One of these at each end of the rotor joins its 28 aluminium bars into a cage. The bars are 66 mm² each and stand 3 mm out of the core. Their inner edges lie on 59 mm diameter and their outer ones on 96 mm. Take the bars' end plane as zero.

A 38 mm shaft collar passes through. At one end of the motor a fixed plate starts at 20.5 mm. At the other a fixed hub, 62 mm across, starts at 14.5 mm. The winding around has a bore of 103 mm.

It is a four-pole motor turning at about 1,450 rpm either way. I'd also like this part to stir the air inside and to give us somewhere to balance the rotor. The same part must serve both ends. Our foundry can't cast pure aluminium. 60,000 a year.

Conductivity decides the metal: aluminium 1350, like the bars. Since we can't cast it, the ring is forged with its blades, then turned where it meets the bars, and brazed to all 28.

In a four-pole cage with 28 bars the ring carries 1 / (2 sin 12.9°) = 2.25 times a bar's current. Matching the bars would take 148 mm². A section 10 mm thick from 42 to 96 mm diameter gives about 260, so the ring runs cooler than the bars. It clears the collar by 2 mm.

A 58.9 mm spigot, 3 mm long, centres it inside the bars for brazing.

Seven straight blades, 8 mm high, stir the air in either direction, with seven round pegs between them for balancing. The blades start at 33.5 mm radius, so they pass round the fixed hub, and end 2.5 mm short of the plate.

The model, in build123d:

```python
"""End ring."""

from build123d import *

BAR_START = 29.5
BAR_OUT = 3
RING_IN, RING_R, RING_L, RING_SPIGOT, BLADE_R, BLADE_L, CAGE_BLADES = 21, 48, 10, 2 * BAR_START - 0.1, 39.5, 8, 7


def outline(points, plane=Plane.XY, rounds=()):
    """A polygon; rounds: (index of a corner, radius)."""
    with BuildSketch(plane) as s:
        Polygon(*points, align=None)
        for k, radius in rounds:
            fillet(s.vertices().sort_by_distance((*points[k], 0))[0], radius)
    return s.sketch


across = Plane.YZ.offset
stock = 0

spigot = RING_SPIGOT / 2
with BuildPart() as p:
    revolve(outline([(-stock, RING_R), (RING_L, RING_R - 0.6), (RING_L, RING_IN + 0.9), (0, RING_IN), (-BAR_OUT - stock, RING_IN + 0.4),
                     (-BAR_OUT - stock, spigot + stock), (-stock, spigot + 1.3 * stock)], rounds=[(1, 1.5), (2, 1.5)]), Axis.X)
    with BuildSketch(across(RING_L)):
        with PolarLocations(BLADE_R, CAGE_BLADES):
            SlotOverall(12, 4.5)
        with PolarLocations(BLADE_R, CAGE_BLADES, 180):
            Circle(2.5)
    extrude(amount=BLADE_L, taper=5)

result = p.part
```
